Between the rod of a cube press and its punch sits a piece that also carries a guide pin, which stops the punch from turning and centres the die before the punch enters. On the press axis a 20 mm coupling bears on it from above with an 8 mm stud, plain for 5.5 mm and then grooved for 2.5 mm before its thread starts in the punch; the punch below measures 24.4 x 31.4 mm, its long side running front to back, and takes a 3 mm dowel 11.5 mm behind the axis; the pin, 7.97 mm thick, stands parallel to the axis 32 mm in front of it and has to be set for height. It passes on 740 N of pressing force and about 15 N sideways at the pin, above open food, in five machines a year.

The pressing force goes straight through from coupling to punch, at about 3 MPa, so strength decides nothing here. The distances between the three holes do, because they fix where the punch meets its die.

A flat piece of 304 is enough. Only its outline is laser-cut, as a reamer follows the hole it's given and would keep the laser's error in those distances. The three holes are drilled and reamed in one clamping: 8.03 mm for the stud, 8 mm for the guide pin, and 2.98 mm for the dowel, which is pressed in. The thickness is 8 mm, the stud's plain part plus its groove, so the full thread begins at the punch.

The plate is 26 mm wide and ends 16 mm behind the axis, so it just covers the punch. In front it runs 8 mm past the pin's centre. That leaves 4 mm of metal for an M4 set screw from the front, which clamps the pin at the height it's set to.

CAD program (OpenSCAD, mm):

```openscad
// Crosshead.

$fn = 96;

PIN_GRIP = 0.02;  // a pressed dowel's hole is reamed so much under size
CUBE = [25, 32];  // the die's bore, across and front to back
PILOT_D = 8;
PILOT_OFF = 32;
SLIP = 0.03;
CROSSHEAD_W = 26;
CROSSHEAD_T = 8;
CROSSHEAD_NOSE = 8;
PUNCH_DOWEL = 11.5;
CROSSHEAD_BORE = 8 + SLIP;
eps = 0.01;

module outline() {
    offset(r = 1) offset(delta = -1)
        translate([-CROSSHEAD_W / 2, -PILOT_OFF - CROSSHEAD_NOSE])
            square([CROSSHEAD_W, PILOT_OFF + CROSSHEAD_NOSE + CUBE[1] / 2]);
}

difference() {
    linear_extrude(height = CROSSHEAD_T)
        difference() {
            outline();
            circle(d = CROSSHEAD_BORE);
            translate([0, -PILOT_OFF]) circle(d = PILOT_D);
            translate([0, PUNCH_DOWEL]) circle(d = 3 - PIN_GRIP);
        }
    translate([0, -PILOT_OFF, CROSSHEAD_T / 2])
        rotate([90, 0, 0])
            cylinder(r = 2, h = CROSSHEAD_NOSE + eps);  // M4
}
```
